A hydraulic oil tank has a round hand hole in its top for cleaning. This part seals the lid of that hole.
- The opening is 200 mm across. The steel ring round it and the flat steel lid are both 260 mm outside.
- Eight M6 screws lie evenly on a 232 mm circle.
- Mineral oil splashes from below, at up to 70 °C; rain may drip from above.
- There is no pressure beyond the splash, as the tank breathes.
- The ring is welded on and left unmachined.
- The lid is opened at oil changes, and the seal should survive that.
- 40 a year.

Hot mineral oil rules out natural rubber and EPDM, which swell in it. NBR stands it at 70 °C. I take it as the binder of a cork sheet, which is usual under tank covers. Held squeezed at 70 °C it takes a lasting set, but it can be used again after the lid has been off, if it is still whole and supple: a smear of grease on the lid's side lets the lid go and leaves the seal lying on the ring, whose shape it has taken. One that has torn or gone hard must be replaced, so a spare should be at hand at each oil change.

The welded ring may be a few tenths out of flat. Solid rubber would not follow that, as it gives only by bulging at its edges, and this joint is 30 mm wide. Eight M6 screws at some 5 kN each put 40 kN on 21,400 mm², or 1.9 MPa, which would squeeze a solid sheet by a few hundredths at most. Cork-rubber gives in its pores; the grade to order is one that gives 20 to 30% at 2.8 MPa. A 1.52 mm sheet of it, screwed down by 18% to about 1.25 mm, follows the ring, and there is no pressure that would ask for more.

I make it the full width of the joint, 260 mm outside and 200 mm inside. It then lines itself up with the ring's edge and leaves no ledge where dirt could gather and fall into the oil. The eight 6.6 mm holes leave 12.7 mm of cork-rubber toward the oil and 10.7 mm toward the weather. It is laser-cut from sheet, so no die is needed.

CAD program (CadQuery, mm):

```python
"""Tank gasket."""

import cadquery as cq

T1 = 1.52
CLEAR = {3: 3.2, 5: 5.5, 6: 6.6, 8: 9, 10: 11, 12: 13.5, 16: 17.5, 20: 22, 24: 26}  # ISO 273 clearance holes
CLEAN_D = 200
CLEAN_PCD = 232
CLEAN_SCREWS = 8

bore = CLEAN_D
screw = CLEAR[6]
t = T1

result = (
    cq.Workplane("XY")
    .circle(CLEAN_PCD / 2 + 14)
    .circle(bore / 2)
    .polarArray(CLEAN_PCD / 2, 0, 360, CLEAN_SCREWS)
    .circle(screw / 2)
    .extrude(t)
)
```
